We need 4,800 small brackets a year to tie a formed plastic shell to a 3 mm steel floor plate, twelve to a robot.

Take as datum the line where the shell's nominal inner face meets the top of the floor. The shell leans inward over the floor by 1.2°. Its M5 screw comes from outside, 23.9 mm up that face. A second M5 screw comes up from below through a slot in the floor, and can stand anywhere from 20.5 to 26.5 mm inside the datum.

The shell's wall varies, so its inner face may lie from 1.4 mm outside the datum to 4.1 mm inside it. The bracket must follow. Nobody can reach behind it once the shell is on.

The load is light: the shell weighs about 5.5 kg and is braked at 3 m/s², which the twelve share. Indoors, dry.

An angle does this: one leg against the shell, one on the floor. I fold it to 88.8° inside, so that both legs lie flat despite the shell's lean.

The slot settles the foot's hole. With the shell 1.4 mm out, the hole must be at least 21.9 mm from the heel; with the shell 4.1 mm in, at most 22.4 mm. It goes at 22 mm.

Since no spanner reaches inside, both holes are 6.4 mm, for pressed-in M5 nuts. Mild steel 3 mm thick holds those well. The load, under 20 N shared by twelve, would allow thinner sheet.

The bracket is 24 mm wide. The upright runs 10 mm past its screw and the 32 mm foot runs 10 mm past its own, which leaves nearly 7 mm of metal beyond each hole. It is cut by laser, folded once and powder coated. At 4,800 a year, a single bend keeps the labour down.

The part in OpenSCAD (millimetres):

```openscad
// Shell bracket. Drawn about the shell's screw, with z square to the leaning shell.

$fn = 96;

SHELL_WALL = 2.9;
DRAFT = 1.2;
RIM_SCREW_Z = 57;
FLOOR_Z = 30;
FLOOR_T = 3;
FLOOR_TOP = FLOOR_Z + FLOOR_T;
BRACKET_W = 24;
BRACKET_T = 3;
BRACKET_FOOT = 32;
BRACKET_NUT = 22;
BRACKET_ABOVE = 10;
CLINCH_SHANK = 6.4;

BRACKET_HEEL = -(RIM_SCREW_Z - FLOOR_TOP - SHELL_WALL * sin(DRAFT)) / cos(DRAFT);

eps = 0.01;

function arc(centre, radius, start, end, steps = $fn / 4) =
    [for (i = [0:steps])
        let (angle = start + (end - start) * i / steps)
        centre + radius * [cos(angle), sin(angle)]];

// The section of the sheet, folded with an inner radius of its thickness.
module folded(thickness) {
    heel = [BRACKET_HEEL, 0];
    toe = heel + BRACKET_FOOT * [sin(DRAFT), -cos(DRAFT)];
    bend = heel + 2 * thickness * [cos(DRAFT) / (1 - sin(DRAFT)), -1];
    polygon(concat(
        [[BRACKET_ABOVE, 0]],
        arc(bend, 2 * thickness, 90, 180 + DRAFT),
        [toe, toe + thickness * [cos(DRAFT), sin(DRAFT)]],
        arc(bend, thickness, 180 + DRAFT, 90),
        [[BRACKET_ABOVE, -thickness]]
    ));
}

// under the nut in a bracket's foot: z points up, y inward
module bracket_sole() {
    translate([0, BRACKET_HEEL, 0])
        rotate([DRAFT - 90, 0, 0])
            translate([0, BRACKET_NUT, 0])
                children();
}

module screw_hole() {
    translate([0, 0, -eps])
        cylinder(d = CLINCH_SHANK, h = BRACKET_T + 2 * eps);
}

module bracket() {
    difference() {
        rotate([90, 0, 90])
            linear_extrude(BRACKET_W, center = true)
                folded(BRACKET_T);
        translate([0, 0, -BRACKET_T]) screw_hole();
        bracket_sole() screw_hole();
    }
}

bracket();
```
